The male end of a 10 A, 250 V rack cord needs a body that insulates its joints, serves as the handle and shrouds its 2 × 4 mm pins at x ±7, z −2 and x 0, z +2 mm, 500,000 times a year, within 80 mm of length. From the shroud's rim toward the cord, an outlet's nose of 23 × 15.8 mm enters a recess 24.25 × 16.3 mm and 17 mm deep, upper corners cut 5.3 mm at 45°, and the shroud enters an opening for 28.5 × 20.5 mm at most; behind lie a pin carrier (21 × 12.6 mm, from 18.5 to 21.5 mm, with fences to 30.5 mm), crimped lugs to 27.5 mm, and three cores that join a 6.4 mm PVC jacket at 43.5 mm. Hands pull it out with up to 50 N, and the cord is tugged with 60 N and bent sideways in dry rooms.

PVC moulded over the wired carrier fuses to the cord's PVC jacket and leaves nothing to open. The jacket is gripped for 26.5 mm, so a 60 N tug gives 60 / (π × 6.4 × 26.5) = 0.11 MPa.

The outlet fixes the shroud inside and out, which leaves a wall of about 2 mm. The recess has 0.55° of draft so that its side core can leave; even at the floor it is 16.1 mm high, clear of the 15.8 mm nose. A 1.5 mm floor covers the carrier.

Behind the shroud the body narrows to 17.2 × 15.2 mm, with four ribs above and four below, and flares to a 21.6 × 18.8 mm flange for the pull. The tail ends at 70 mm. Its four pairs of staggered notches, 2.4 mm wide, spread the bend, and 1.1 mm of PVC stays over the jacket beneath them. They open along the mould's pull.

CAD program (CadQuery, mm):

```python
"""Plug body."""

from math import cos, pi, radians, sin, sqrt, tan
import cadquery as cq

POLE_PITCH, EARTH_OFFSET = 14, 4
PIN_T, PIN_W = 2, 4
RECESS_W, RECESS_H, RECESS_L, RECESS_BEVEL, RECESS_R, KEY_R = 24.25, 16.3, 17, 5.3, 3, 1.2
POLES = [(-POLE_PITCH / 2, -EARTH_OFFSET / 2), (POLE_PITCH / 2, -EARTH_OFFSET / 2), (0, EARTH_OFFSET / 2)]
DRAFT, CORE_DRAFT, EDGE_R, PARTING_R = 1, 0.55, 0.6, 15
SKIN = 1.5  # PVC in front of the carrier
SHROUD_W, SHROUD_H, SHROUD_L, SHROUD_BEVEL, SHROUD_R, SHROUD_BEVEL_R = 28.5, 20.5, 19.5, 6.4, 4.8, 3
C14_GRIP = [(25, 25.4, 16, 5.5), (29, 24.2, 15.8, 4.6), (33, 21.2, 15.6, 3.8), (36.5, 18.2, 15.4, 3.4), (39, 17.2, 15.2, 3.2)]
FLANGE, FLANGE_T, FLARE_L = (21.6, 18.8, 4), 1.8, 5  # the flange's width, height and corner radius first
FLARE = [(0, 0), (0.25, 0.06), (0.48, 0.24), (0.68, 0.56), (0.84, 0.87), (1, 1)]  # share of its length, share of its rise
RIBS, RIB_PITCH, RIB_W, RIB_H, RIB_L, RIB_STEP, RIB_AHEAD, RIB_DRAFT = 4, 3, 1.8, 0.9, 12.6, 0.8, 10, 4
TAIL_D, TAIL_END_D, TAIL_END, TAIL_R = 15, 13.6, 70, 0.8
NOTCHES, NOTCH_PITCH = 4, 5
C14_NOTCH = (2.4, 4.5, 1.5, 1.6)
SLEEVE_T = 1.1  # PVC under the notches
JACKET_D = 6.4
CORE_D = 2
LAY_R = 1.2
CRIMP_D = 0.95  # a crimp takes 13% off the copper's section
JACKET_BEHIND = 4.5  # from the waist
EARTH_BOW = 5.5  # slack that makes the earth core the last to pull taut
LUG_D, LUG_BORE, LUG_L, CRIMP_L = 2.6, 1.4, 6, 3
CARRIER_W, CARRIER_H, CARRIER_BEVEL, CARRIER_R, CARRIER_T = 21, 12.6, 4.5, 2.5, 3
FENCE_T, FENCE_W, FENCE_L = 1.8, 9, 9
CRIMP_AF = sqrt(pi * (LUG_D**2 - LUG_BORE**2 + CRIMP_D**2) / sqrt(12))  # the hexagon holds the lug's brass and the squeezed copper
CARRIER_Y = RECESS_L + SKIN
LUG_Y = CARRIER_Y + CARRIER_T
LUG_END = LUG_Y + LUG_L
C14_LEAD = (LUG_END, LUG_END + 0.5, C14_GRIP[-1][0] + JACKET_BEHIND)


def across(y):
    """The plane across an end at y; its normal points to the mating face."""
    return cq.Workplane("XZ", origin=(0, y, 0))


def outline(w, h, r, bevel=0, bevel_r=KEY_R):
    """Section with flanks drafted from the parting at mid height, and two keying bevels if asked for."""
    x, lean = w / 2, tan(radians(DRAFT))
    top = [(x - (h / 2 - bevel) * lean, h / 2 - bevel), (x - bevel, h / 2)] if bevel else [(x - h / 2 * lean, h / 2)]
    half = [(x - h / 2 * lean, -h / 2), (x, 0), *top]
    points = [cq.Vector(u, v, 0) for u, v in [*half, *[(-u, v) for u, v in reversed(half)]]]
    section = cq.Face.makeFromWires(cq.Wire.makePolygon(points, close=True))
    section = section.fillet2D(bevel_r if bevel else r, [v for v in section.Vertices() if v.Y > 1])
    section = section.fillet2D(r, [v for v in section.Vertices() if v.Y < 0.01 - h / 2])
    return section.fillet2D(PARTING_R, [v for v in section.Vertices() if abs(v.Y) < 0.01])


def prism(workplane, section, length):
    """A section set on a workplane and drawn out along its normal."""
    plane = workplane.plane
    return cq.Workplane(obj=cq.Solid.extrudeLinear(section.moved(plane.location), plane.zDir * length))


def span(y0, y1):
    """The room from y0 to y1, its two ends drafted from the parting."""
    side = cq.Workplane("YZ", origin=(-SHROUD_W, (y0 + y1) / 2, 0))
    return prism(side, outline(y1 - y0, SHROUD_W, 0.5), 2 * SHROUD_W)


def band(section, y0, y1, r):
    """A length of one section, its ends drafted and their edges rounded."""
    return (
        prism(across(y0 - 1), section, y0 - y1 - 2)
        .intersect(span(y0, y1))
        .edges("|X and <Z")
        .fillet(r)  # runs on round both rims
    )


def rib(length):
    return (
        cq.Workplane("XY", origin=(0, 0, -RIB_H))
        .rect(length, RIB_W)
        .extrude(2 * RIB_H, taper=RIB_DRAFT)
        .edges(">Z")
        .fillet(EDGE_R)
    )


def tail(start, width, first, past, web):
    """Strain relief; each pair of notches lies in the two quadrants that the pair before left whole."""
    cone = (
        cq.Workplane("XY")
        .polyline([(0, start - 1), (TAIL_D / 2, start - 1), (TAIL_END_D / 2, TAIL_END - 0.4), (0, TAIL_END + 0.4)])
        .close()
        .revolve(360, (0, 0, 0), (0, 1, 0))
        .edges("%CIRCLE")
        .edges(">Y")
        .fillet(TAIL_R)
    )
    notches = (
        cq.Workplane("XY", origin=(0, 0, TAIL_D / 2))
        .pushPoints([((-1) ** n * (TAIL_D / 2 - past), start + first + n * NOTCH_PITCH) for n in range(NOTCHES)])
        .rect(TAIL_D, width)
        .extrude(web - TAIL_D / 2, taper=DRAFT)
    )
    sleeve = across(start).circle(JACKET_D / 2 + SLEEVE_T).extrude(start + 1 - TAIL_END)
    return cone.cut(notches).cut(notches.rotate((0, 0, 0), (0, 1, 0), 180)).union(sleeve)


def grip(front, rows, notch):
    """Collar, waisted and ribbed grip, flared flange and tail."""
    (collar_end, *collar), (waist, *slim) = rows[0], rows[-1]
    flange_y = waist + FLARE_L
    flare = [(waist + FLARE_L * along, *[a + (b - a) * out for a, b in zip(slim, FLANGE)]) for along, out in FLARE]
    part = prism(across(front), outline(*collar), front - collar_end)
    for stretch in (rows, flare):
        sections = [outline(*sizes).moved(across(y).plane.location).outerWire() for y, *sizes in stretch]
        part = part.union(cq.Workplane(obj=cq.Solid.makeLoft(sections)))
    ahead = across(flange_y).rect(2 * SHROUD_W, 2 * SHROUD_W).extrude(2 * FLARE_L)
    part = part.union(band(outline(*FLANGE), waist, flange_y + FLANGE_T, EDGE_R).cut(ahead))
    for n in range(RIBS):
        z = (rows[1][2] + (slim[1] - rows[1][2]) * n / (RIBS - 1)) / 2
        upper = rib(RIB_L - n * RIB_STEP).translate((0, waist - RIB_AHEAD + n * RIB_PITCH, z))
        part = part.union(upper).union(upper.rotate((0, 0, 0), (0, 1, 0), 180))
    return part.union(tail(flange_y + FLANGE_T, *notch))


def lay_point(pole, y):
    """Where a pole's core lies in the jacket."""
    angle = radians((210, 330, 90)[pole])
    return cq.Vector(LAY_R * cos(angle), y, LAY_R * sin(angle))


def core(lead, pole):
    """A core's way from the end of its insulation into the jacket."""
    stripped, bend, jacket = lead
    x, z = POLES[pole]
    a, b = cq.Vector(x, stripped, z), cq.Vector(x, bend, z)
    c, pull = lay_point(pole, jacket), cq.Vector(0, (jacket - bend) / 3, 0)
    middle = (b + c) * 0.5 + cq.Vector(0, 0, EARTH_BOW if pole == 2 else 0)
    path = cq.Wire.assembleEdges([cq.Edge.makeLine(a, b), cq.Edge.makeBezier([b, b + pull, middle, c - pull, c])])
    return cq.Workplane("ZX", origin=a.toTuple()).circle(CORE_D / 2).sweep(path, transition="transformed")


def fences(y):
    """A wall between each two crimps, against stray strands; the two also divide the thick PVC of the grip."""
    return (
        cq.Workplane("XZ", origin=(POLE_PITCH / 4, y, 0))
        .placeSketch(cq.Sketch().rect(FENCE_T, FENCE_W).vertices().fillet(0.5).reset())
        .extrude(-FENCE_L, taper=DRAFT)
        .mirror("YZ", (0, 0, 0), union=True)
    )


def pins():
    """Line, neutral and earth pin in their places."""
    middle = CARRIER_Y + CARRIER_T / 2
    blades = across(middle).pushPoints(POLES).rect(PIN_T, PIN_W).extrude(middle)
    lugs = across(middle).pushPoints(POLES).circle(LUG_D / 2).extrude(middle - LUG_END + CRIMP_L)
    crimps = across(LUG_END).pushPoints(POLES).polygon(6, CRIMP_AF / cos(pi / 6)).extrude(CRIMP_L)
    return [blades, lugs, crimps]


def carrier_blank():
    section = outline(CARRIER_W, CARRIER_H, CARRIER_R, CARRIER_BEVEL)
    return prism(across(CARRIER_Y), section, -CARRIER_T).union(fences(LUG_Y))


def cord_end(lead):
    """The three cores and the jacket, as they lie in a body."""
    end = cq.Plane(origin=(0, lead[-1], 0), xDir=(0, 0, -1), normal=(0, 1, 0))
    jacket = cq.Workplane(end).circle(JACKET_D / 2).extrude(TAIL_END)
    return [*[core(lead, pole) for pole in range(3)], jacket]


def recess():
    """The room in the C14's shroud."""
    wider = RECESS_L * tan(radians(CORE_DRAFT))
    section = (
        cq.Sketch()
        .rect(RECESS_W + wider, RECESS_H + wider)
        .reset()
        .vertices("<Y")
        .fillet(RECESS_R)
        .reset()
        .vertices(">Y")
        .chamfer(RECESS_BEVEL)
        .reset()
        .vertices(">Y or >>Y[-2]")
        .fillet(KEY_R)
        .reset()
    )
    return across(0).placeSketch(section).extrude(-RECESS_L, taper=CORE_DRAFT)


def plug_blank():
    shroud = band(outline(SHROUD_W, SHROUD_H, SHROUD_R, SHROUD_BEVEL, SHROUD_BEVEL_R), 0, SHROUD_L, EDGE_R)
    return shroud.union(grip(RECESS_L, C14_GRIP, C14_NOTCH))


body = plug_blank()
for room in (recess(), carrier_blank(), *pins(), *cord_end(C14_LEAD)):
    body = body.cut(room)

result = body
```
